- Two 1 mm plastic shells, an upper and a lower, meet edge to edge along the leading edge of an aircraft's left wing root. This part backs that joint from inside.
- Datum: s is the distance from the centre line along the wing. The edge sweeps back 27.5°.
- The joint to back runs from about s = 50 to 160; a rib at s = 174 closes the root.
- Chord is 399 mm at s = 52 and 386 mm at s = 158. The inside of the nose is round and about 14 mm high 7 mm behind the edge.
- Another rib, from s = 59 to 65, begins 8 mm behind the edge at its outer face.
- Adhesive: 0.1 mm all round.
- Load: air pressure of 0.5 kPa at 100 km/h, and knocks in handling.
- Yearly need: 300.

Two 1 mm edges give almost no area for adhesive, so the joint needs a lap on both shells. I fill the nose with a solid strip, shaped to the inside of both shells less the 0.1 mm of adhesive.

It runs from s = 52 to 158 in one length, past the front of the inner rib. That rib sets the depth: the strip's flat back lies about 7 mm behind the leading edge, just short of the rib's 8 mm. There it is about 14 mm high, so both shells get a broad curved land, and a knock on the edge meets solid material.

The section changes along the sweep, which suits sintered PA12: no tool, and the curve comes out as drawn.

The part in build123d (millimetres):

```python
"""Left nose strip."""

import math
from functools import cache
from build123d import *

GLUE = 0.1  # bond line under a skin
SWEEP = 27.5
ROOT_CHORD, TIP_CHORD = 405, 240
TIP = 1345
SHELL = 1.0
FOIL_X = (0, 0, 0.10, 0.36, 0.62, 0.82, 1)  # Bezier poles of the reflexed section, in chords
FOIL_Z = {1: (0, 0.036, 0.084, 0.094, 0.038, 0.003, 0), -1: (0, 0.036, 0.028, 0.040, 0.039, 0.010, 0)}
POLE_AFT = (1.1, 1.1, 0.5, 0, 0, 0, 0)  # how far each pole moves aft for 1 mm of wall
STUB_START, ROOT_SWELL, ROOT_BLEND = 34, 4.5, 12  # the fillet between wing and fuselage
SWELL_UP, SWELL_AFT = (0, 1, 1, 1, 1, 0.7, 0), (-1, -1, 0, 0, 1, 3, 5)
NOSE_STRIP = (52, 158)


def tan(angle):
    return math.tan(math.radians(angle))


def nose_x(s):
    return -s * tan(SWEEP)


def chord(s):
    return ROOT_CHORD + (TIP_CHORD - ROOT_CHORD) * s / TIP


def poles(nose, length, heights, edge, inset, swell=0):
    """One side of a section, inset from the outside; edge is half the trailing edge."""
    return [(nose - length * a - inset * aft - swell * back, length * b + edge * a - inset * (k > 0) + swell * up) for k, (a, b, aft, up, back) in enumerate(zip(FOIL_X, heights, POLE_AFT, SWELL_UP, SWELL_AFT))]


def wing_poles(s, side, inset, wall):
    swell = ROOT_SWELL * math.exp((STUB_START - s) / ROOT_BLEND)
    return [(x, s, side * z) for x, z in poles(nose_x(s), chord(s), FOIL_Z[side], wall, inset, swell)]


def bezier(points, u, axis):
    return sum(math.comb(6, k) * u**k * (1 - u) ** (6 - k) * p[axis] for k, p in enumerate(points))


def full_section(upper, lower, ends=None):
    """A closed section; with ends, only the part between those two curve parameters."""
    curves = [Edge.make_bezier(*points) for points in (upper, lower)]
    if ends:
        curves = [Edge.make_spline([[bezier(points, ends[0] + (ends[1] - ends[0]) * k / 10, axis) for axis in range(3)] for k in range(11)], parameters=list(range(11))) for points in (upper, lower)]
    return Wire([*curves, *(Edge.make_line(curves[0] @ t, curves[1] @ t) for t in ((0, 1) if ends else (1,)))])


def front_section(upper, lower, end):
    """A closed section, from its nose to that curve parameter."""
    shorter = lambda points: [[sum(math.comb(k, i) * end**i * (1 - end) ** (k - i) * p[axis] for i, p in enumerate(points[: k + 1])) for axis in range(3)] for k in range(7)]
    return full_section(shorter(upper), shorter(lower))


def stations(start, end):
    count = max(round(abs(end - start) / 22), 3)
    return [start + (end - start) * k / count for k in range(count + 1)]


@cache
def make_left_nose_strip():  # both shells lap on it along the wing root's leading edge
    with BuildPart() as strip:
        add(Solid.make_loft([front_section(*(wing_poles(s, side, SHELL + GLUE, SHELL) for side in (1, -1)), 0.1) for s in stations(*NOSE_STRIP)]))
    return strip.part


result = make_left_nose_strip()
```
